- Closes the pocket in which a small mirror lies, and presses the mirror onto its seat through an O-ring. The light path behind leads to a photomultiplier, so the pocket must be dark.
- Datum: the pocket's centre on the block's face, which slopes at 45°.
- Face: flat, 27 mm wide, reaching 16 mm up the slope and 14.5 mm down it.
- Pocket: 15.1 mm across and 3.8 mm deep. It holds the mirror, 15 × 3 mm, and on it a ring 13 mm inside and 1 mm thick.
- The block has two M3 threads, 6 mm deep, 10.2 mm to the left and right of the centre.
- Load: only the squeezed ring.
- Surroundings: room air, splashes of reagent, wiping with 70% ethanol.
- 300 a year.

Mirror and pocket leave 3.8 − 3 = 0.8 mm for a 1 mm ring. A flat plate drawn down onto the face therefore squeezes the ring by 20%, and needs no boss or step of its own. The metal faces set the squeeze, however hard the screws are tightened.

That makes it a flat piece, cut by laser from 3 mm 5052-H32 sheet without a bend. It is tumbled to take off the burr, then anodised black.

The outline is 27 × 26 mm: as wide as the block and inside the sloping face at both ends. Its edge lies more than 5 mm outside the pocket all round, so light from the edge has a long, closed joint to cross. At the two screw holes the joint is much shorter: 10.2 − 1.7 − 7.55 = 0.95 mm between hole and pocket. There the screw's head covers the hole and presses the faces together, so both screws must be in and tight to keep the pocket dark. The two lower corners are rounded to 7 mm.

Two 3.4 mm holes lie on the line through the ring's centre, one on each side, so the screws pull evenly on it. With 3 mm of plate an M3 × 8 screw enters the block by 5 mm and doesn't reach the end of its 6 mm thread.

The part in FreeCAD (millimetres):

```python
"""Mirror cap."""

import FreeCAD as App
import Part
from FreeCAD import Vector

SIDES = (-1, 1)
CLEAR = {2.5: 2.9, 3: 3.4, 4: 4.5, 6: 6.6}
MIRROR_W = 27
CAP_L = 26
CAP_T = 3
CAP_SCREWS = [Vector(s * 10.2, 0, CAP_T) for s in SIDES]


def drill(shape, places, d, depth):
    holes = [Part.makeCylinder(d / 2, depth, p - Vector(0, 0, depth)) for p in places]
    return shape.cut(holes)


cap = Part.makeBox(MIRROR_W, CAP_L, CAP_T, Vector(-MIRROR_W / 2, -CAP_L / 2, 0))
corners = [
    e for e in cap.Edges
    if e.BoundBox.ZLength > CAP_T / 2 and e.CenterOfMass.y < 0
]
cap = cap.makeFillet(7, corners)
cap = drill(cap, CAP_SCREWS, CLEAR[3], CAP_T)

result = cap
Part.show(result)
```
